A hand tool has a small display unit behind a window in its steel side plate. This part closes the unit at the front and frames the glass.

Datum: window centre; heights from the board's top (mm).

- Plate: inner face at 3.1, outer face at 5.0. Window 30 × 16, corners R3.
- The lower housing's rim is at −0.8. Its corners are (−21.8, −16.4), (−15.5, −16.4), (−12, −11.6), (9, −11.6), (12.5, −14), (31.5, −14), (16.1, 13.7), (−21.8, 13.7). Their radii, in the same order, are 2.5, 2.5, 3, 3, 3, 2.5, 8.5 and 9.5. The board's edge lies 1.5 inside.
- Glass: 25 wide, y −5.7 to 5.3, top at 2.6. Visible area 22.5 × 9.
- Buttons Ø2.2 at (14.8, −3.8) and (19, −3.8).
- An M2.5 screw at (−18.2, −12.1) and an M2 at (22.3, −8.6) pass through into the plate and must clamp the board.
- Four Ø0.6 leads leave near (17, −14).
- Oily hands, knocks. 2,000 a year.

With this many details in 5.5 mm of height, I mould the cover in dark ABS. It is a shallow tray with 1.3 mm walls and a 1 mm top, and it fits under the plate. The walls have 1° of draft inside and out, and so do the bosses and the bezel's sides; with straight ones the cover may stick in the mould.

A bezel of 29.4 × 15.4 mm rises into the window with 0.3 mm of play all round. It stops 0.3 mm below the plate's outer face, so the steel takes the knocks. Its opening is 22.5 × 9 mm, with a 0.9 mm bevel for viewing at an angle.

The glass would touch a plain 1 mm top, so the inside is recessed there to 0.3 mm above it. The bezel makes up the thickness, and 1.8 mm remains.

Two bosses, 5.3 and 4.8 mm across, reach down to the board and clamp it when the screws are tightened. The buttons get 2.8 mm holes. A 5 mm gate in the lower wall lets the leads out.

The inside corners are left sharp, which is a weak point if the tool is dropped.

The part in FreeCAD (millimetres):

```python
"""Display cover. Heights run from the middle of the tool, 1 mm below the board's top."""

import math

import FreeCAD as App
import Part
from FreeCAD import Vector

GAP = 8.2
INNER = GAP / 2
WINDOW, WINDOW_R, VIEW, BEZEL_TOP = (30, 16), 3, (22.5, 9), 5.7
MODE_KEY = (14.8, -3.8)
POWER_KEY = (19, -3.8)
KEY_HOLE = 2.8
UNIT_SCREWS = {2.5: (-18.2, -12.1), 2: (22.3, -8.6)}
UNIT = [(-21.8, -16.4, 2.5), (-15.5, -16.4, 2.5), (-12, -11.6, 3), (9, -11.6, 3), (12.5, -14, 3), (31.5, -14, 2.5), (16.1, 13.7, 8.5), (-21.8, 13.7, 9.5)]
BOARD_Z = 0.2
BOARD_T = 0.8
WALL = 1.3
CEILING = 3.1
DRAFT = 1
BOARD_TOP = BOARD_Z + BOARD_T
LCD_W = 25
LCD_TOP = 5.3
LCD_FOOT = -7.7
LCD_LEDGE = 2
WIRE_PADS = [(15 + 1.5 * i, -11.2) for i in range(4)]


def outline(corners, z, inset=0):
    """A closed outline at height z from corners (x, y, radius)."""
    points = [Vector(x, y, z) for x, y, _ in corners]
    arcs = []
    for i, (_, _, r) in enumerate(corners):
        p = points[i]
        back = (points[i - 1] - p).normalize()
        ahead = (points[(i + 1) % len(points)] - p).normalize()
        half = back.getAngle(ahead) / 2
        trim = r / math.tan(half)
        inward = (back + ahead).normalize()
        center = p + inward * (r / math.sin(half))
        # an inset shrinks the outer corners and widens the inner ones
        convex = ahead.cross(back).z > 0
        scale = (r - inset if convex else r + inset) / r
        arc = (p + back * trim, center - inward * r, p + ahead * trim)
        arcs.append([center + (q - center) * scale for q in arc])
    edges = []
    for i, (start, middle, end) in enumerate(arcs):
        edges.append(Part.Arc(start, middle, end).toShape())
        edges.append(Part.LineSegment(end, arcs[(i + 1) % len(arcs)][0]).toShape())
    return Part.Wire(edges)


def tapered(corners, bottom, top, inset=0, draft=DRAFT):
    """A solid between two heights that narrows upward by the draft angle."""
    shrink = (top - bottom) * math.tan(math.radians(draft))
    return Part.makeLoft([outline(corners, bottom, inset), outline(corners, top, inset + shrink)], True, True)


def rectangle(x, y, r):
    """Corners of a centred rectangle from its half sizes and corner radius."""
    return [(-x, -y, r), (x, -y, r), (x, y, r), (-x, y, r)]


WIRE_GATE, WIRE_GATE_SIZE = ((WIRE_PADS[0][0] + WIRE_PADS[-1][0]) / 2, UNIT[4][1]), (5, 2 * WALL + 1, 4.6)

cover = tapered(UNIT, BOARD_Z, INNER)
cover = cover.cut(tapered(UNIT, BOARD_Z, CEILING, WALL))

# bezel
x, y, r = WINDOW[0] / 2 - 0.3, WINDOW[1] / 2 - 0.3, WINDOW_R - 0.3
cover = cover.fuse(tapered(rectangle(x, y, r), INNER, BEZEL_TOP))

# room for the glass
x, y = (LCD_W + 0.6) / 2, (LCD_TOP - LCD_FOOT - LCD_LEDGE + 0.6) / 2
height = INNER - CEILING - 0.2
shrink = height * math.tan(math.radians(DRAFT))
glass = Part.makeWedge(-x, 0, -y, -y + shrink, -x + shrink, x, height, y, y - shrink, x - shrink)
glass.rotate(Vector(0, 0, 0), Vector(1, 0, 0), 90)
glass.translate(Vector(0, (LCD_TOP + LCD_FOOT + LCD_LEDGE) / 2, CEILING))
cover = cover.cut(glass)

# bosses that clamp the board; they narrow toward it, to leave the mould
height = CEILING - BOARD_TOP
for d, at in UNIT_SCREWS.items():
    r = d / 2 + 1.4
    boss = Part.makeCone(r, r + height * math.tan(math.radians(DRAFT)), height, Vector(*at, BOARD_TOP))
    cover = cover.fuse(boss)

view = rectangle(VIEW[0] / 2, VIEW[1] / 2, 0.5)
cover = cover.cut(Part.Face(outline(view, 0)).extrude(Vector(0, 0, BEZEL_TOP)))
cover = cover.cut(tapered(view, BEZEL_TOP - 0.9, BEZEL_TOP, draft=-45))

for d, at in [*[(d + 0.2, at) for d, at in UNIT_SCREWS.items()], (KEY_HOLE, MODE_KEY), (KEY_HOLE, POWER_KEY)]:
    cover = cover.cut(Part.makeCylinder(d / 2, BEZEL_TOP, Vector(*at, 0)))

# way out for the wires
corner = Vector(*WIRE_GATE, BOARD_Z) - Vector(*WIRE_GATE_SIZE) * 0.5
cover = cover.cut(Part.makeBox(*WIRE_GATE_SIZE, corner))

result = cover.removeSplitter()
Part.show(result)
```
